A robot that swims at the surface of a tank needs lift at its nose, and points there that an overhead camera can follow. Taking the body's centre as datum and y forward, the piece sits on a glue bead 2 mm wide on the centre line, from y = 38.5 to 64.5. Frame bars stand 4 mm to each side of the centre line between y = 41 and 45, and must be free to tilt outward and down as the body beats. Nothing may reach beyond y = 73.5, the near side of a dowel that locates the parts for gluing. The nose's share of the weight in water is about 0.45 g, and at least 3 mm of the piece should stay dry. The camera needs dark points of 1.5 mm or more on a pale top. Five are built a year.

Rigid closed-cell foam takes up no water and weighs almost nothing, so its volume is its lift. The strip is 29 mm long and 8 mm high, and tapers from 5 to 3.5 mm. That makes about 970 mm³, or over 0.9 g of lift against a load of 0.45 g, so about half its height stays dry.

The 5 mm root leaves just over 1.5 mm to the frame bar on each side. The strip covers the whole glue bead, with 0.5 mm to spare at the root.

Two blind holes in the top, coloured dark red against the pale pink foam, are the camera's points. They are 2 mm across and 2 mm deep to the drill's shoulder, 4 mm from each end and so 21 mm apart. The outline is cut from sheet with a sharp knife round a template, the corners are sanded round and the holes are drilled. It must not be laser-cut: polystyrene foam catches fire under the beam, and PVC foam gives off hydrogen chloride.

The part in build123d (millimetres):

```python
"""Nose float. Tapered float of rigid foam with two marks. Origin: the middle of its root."""

import math
from build123d import *

CORNER_R = 1
NOSE_LENGTH = 29
NOSE_ROOT_WIDTH = 5
NOSE_TIP_WIDTH = 3.5
NOSE_MARK_INSET = 4
MARK_D = 2
MARK_DEPTH = 2
DRILL_POINT = 118
FLOAT_T = 8  # lifts over 0.9 g against a load of about 0.45 g, so about half the height stays dry


def mark_hole():
    """A blind hole with the drill's point, down from z = 0."""
    point = MARK_D / 2 / math.tan(math.radians(DRILL_POINT / 2))
    with BuildPart() as hole:
        with BuildSketch(Plane.XZ):
            Polygon((0, 0), (0, -MARK_DEPTH - point), (MARK_D / 2, -MARK_DEPTH), (MARK_D / 2, 0), align=None)
        revolve(axis=Axis.Z)
    return hole.part


NOSE_MARKS = [(0, NOSE_MARK_INSET, FLOAT_T), (0, NOSE_LENGTH - NOSE_MARK_INSET, FLOAT_T)]

right = [(NOSE_ROOT_WIDTH / 2, 0), (NOSE_TIP_WIDTH / 2, NOSE_LENGTH)]
mark = mark_hole()
with BuildPart() as part:
    with BuildSketch() as plan:
        Polygon(*right, *[(-x, y) for x, y in reversed(right)], align=None)
        fillet(plan.vertices(), CORNER_R)
    extrude(amount=FLOAT_T)
    with Locations(*NOSE_MARKS):
        add(mark, mode=Mode.SUBTRACT)

result = part.part
```
